Leads on a robot's arms and ankles flex with every move, and this part keeps their pull out of the drive's socket; allow 100 N for a snagged lead. Heights are from the drive cap's outer face and distances from the drive's axis: the plug leaves its socket at 26.5 mm, is 16 mm wide and stands 2.9 mm high, with a collar 2.5 mm long at the socket's mouth that stands 0.8 mm higher. It lies in an 18 mm slot in the cap, whose rim is at 33.5 mm, and two of the cap's M2.5 screws, at 27.4 mm out and 14.6 mm to either side, can be shared. The clamp goes on after the plug; 2,000 a year, indoors.

The clamp is a small bridge over the plug with an ear at each side for the shared screws. Its roof is 2 mm thick and stands 4.9 mm above the cap.

Inside, the roof has a step. Over the collar it is cut 1 mm higher, and from 29.2 mm outward it comes down to the plug's top. That edge stands 0.2 mm behind the collar, so a pulled lead is stopped there: 100 N on 16 × 0.8 mm is 8 MPa, which nylon bears easily. The channel is 0.3 mm wider than the plug and keeps it from swinging.

PA12 printed in powder needs no mould. Pieces under 40 mm nest closely in the powder bed, so 2,000 a year come in a few batches. The ears are 2 mm thick.

CAD program (build123d, mm):

```python
"""Small cable clamp. z = 0 is the face of the drive's output flange: the cap's outer face lies at z = -75, and the clamp stands out from it toward -z. x runs outward from the drive's axis, along the plug."""

import math
from collections import namedtuple
from build123d import *

CLEAR = {2: 2.4, 2.5: 2.9, 3: 3.4, 4: 4.5, 5: 5.5, 6: 6.6, 8: 9}
Bolts = namedtuple("Bolts", "circle count m depth pilot dowel closer", defaults=[0, 0])  # closer: degrees by which the screws close up, to leave the dowels room
Gears = namedtuple("Gears", "d length modules widths plate hub pin pin_circle screws")
Driver = namedtuple("Driver", "prefix d circle plug_r slot cover_from pin_r pitch pin post pad leads")
Drive = namedtuple("Drive", "name body rim flange proud lip seal bearing out mount gears lock stator stack gap_d driver rated peak speed rows", defaults=[1])  # rows: output bearings side by side
PLUG = (13, 14, 6.5)
LeadPlug = namedtuple("LeadPlug", "name socket width height")  # the cable's half, moulded over the solder joints and on to the jacket
TWIN_LEAD = LeadPlug("Twin lead plug", PLUG, 16, 8.5)
LEAD_COLLAR = (2.5, 0.8)
SMALL_DRIVER = Driver("", 56, 48, 20, 18, 26, 24, 8, 1.5, 2.8, (-21, -16, 24), ((0, TWIN_LEAD),))
SMALL_GEARS = Gears(55, 14, (0.5, 0.7), (2.5, 6), 2, 3, 5, 20, Bolts(21, 4, 3, 20, 0))
SMALL = Drive("Small", 61, 67, 35, 7, 6, (42, 4), (30, 55, 10), Bolts(26, 6, 5, 9.3, 12, 4), Bolts(51, 6, 3, 6, 42, 3), SMALL_GEARS, (56, 0.75), 57, 14, 41, SMALL_DRIVER, 30, 75, 720)
WINDING_L = 22
MOTOR_L = 25.5
SHIELD_T = 2.5
CAP_L = 10
BOARD_BOSS = 2.5
SILL = 4.4
CLAMP_T = 2
CLAMP_JAW = 4.5
GAP = 0.3
UP = (Align.CENTER, Align.CENTER, Align.MIN)
CUT = Mode.SUBTRACT


def polar(radius, angle):
    return radius * math.cos(math.radians(angle)), radius * math.sin(math.radians(angle))


def belt(*circles):
    """The outline of a belt laid anticlockwise round circles (x, y, r): a negative r is a hollow, 0 a corner."""
    runs = []
    for (x0, y0, r0), (x1, y1, r1) in zip(circles, circles[1:] + circles[:1]):
        turn = math.atan2(y1 - y0, x1 - x0) - math.acos((r0 - r1) / math.hypot(x1 - x0, y1 - y0))
        out = Vector(math.cos(turn), math.sin(turn))
        runs.append((Vector(x0, y0) + out * r0, Vector(x1, y1) + out * r1))
    edges = []
    for (a, b), (c, _) in zip(runs, runs[1:] + runs[:1]):
        edges.append(Edge.make_line(a, b))
        if (c - b).length > 1e-4:
            edges.append(Edge.make_tangent_arc(b, (b - a).normalized(), c))
    return Face(Wire(edges))


def oblong(x0, x1, y0, y1, r=0):
    return belt((x0 + r, y0 + r, r), (x1 - r, y0 + r, r), (x1 - r, y1 - r, r), (x0 + r, y1 - r, r))


def pad(plane, face, low, high, mode=Mode.ADD):
    """Extrudes a sketch on that plane between two heights."""
    extrude(plane.offset(low) * face, high - low, dir=plane.z_dir, mode=mode)


def pins(plane, points, d, low, high, mode=Mode.ADD):
    with Locations(plane.offset(low)), Locations(*points):
        Cylinder(d / 2, high - low, align=UP, mode=mode)


def holes(plane, points, d, depth):
    pins(plane, points, d, -depth, 0, CUT)


def top(z):
    return Plane.XY.offset(z)


Levels = namedtuple("Levels", "face bearing gear motor stack rear shield board cap")


def levels(d):
    bearing = -d.proud - d.lip
    gear = bearing - d.rows * d.bearing[2]
    motor = gear - d.gears.length
    rear = motor - MOTOR_L
    return Levels(-d.proud, bearing, gear, motor, motor - 1 - (WINDING_L - d.stack) / 2, rear, rear - SHIELD_T, rear - SHIELD_T - BOARD_BOSS, rear - SHIELD_T - CAP_L)


def cap_screws(d):
    """The first two flank the cables and hold their clamp as well; shield and cap so fit one way only."""
    r = (d.rim + d.stator) / 4
    beside = round(math.degrees(math.asin((d.driver.slot / 2 + 5.5) / r)))
    return [polar(r, angle) for angle in (beside, -beside, 135, -135)]


def socket_mouth(driver):
    return driver.plug_r + PLUG[0] / 2


d = SMALL

z, driver, ears = levels(d), d.driver, cap_screws(d)[:2]
sill, half, jaw = z.shield - SILL, driver.slot / 2 + CLAMP_T, socket_mouth(driver) + LEAD_COLLAR[0] + 0.2
roof = sill - max(lead.height for _, lead in driver.leads) - CLAMP_T
with BuildPart() as part:
    pad(Plane.XY, oblong(driver.cover_from, d.rim, -half, half, 2), roof, z.cap)
    pad(Plane.XY, belt(*((x, y, 4.5) for x, y in ears), (d.rim, 0, half)), z.cap - CLAMP_T, z.cap)
    pins(Plane.XY, [(0, 0)], d.rim, roof, z.cap, Mode.INTERSECT)
    pad(Plane.XY, oblong(driver.cover_from, jaw + CLAMP_JAW, -half, half, 2), roof, z.cap)
    for y, lead in driver.leads:
        side, room = (lead.width + GAP) / 2, (max(lead.width, lead.socket[1]) + 1) / 2
        pad(Plane.XY, oblong(jaw, d.rim, y - side, y + side), sill - lead.height, sill, CUT)
        pad(Plane.XY, oblong(driver.plug_r - PLUG[0] / 2 - 2, jaw, y - room, y + room), sill - lead.height - LEAD_COLLAR[1] - 0.2, sill, CUT)
    holes(top(z.cap), ears, CLEAR[2.5], CLAMP_T)

result = part.part
```
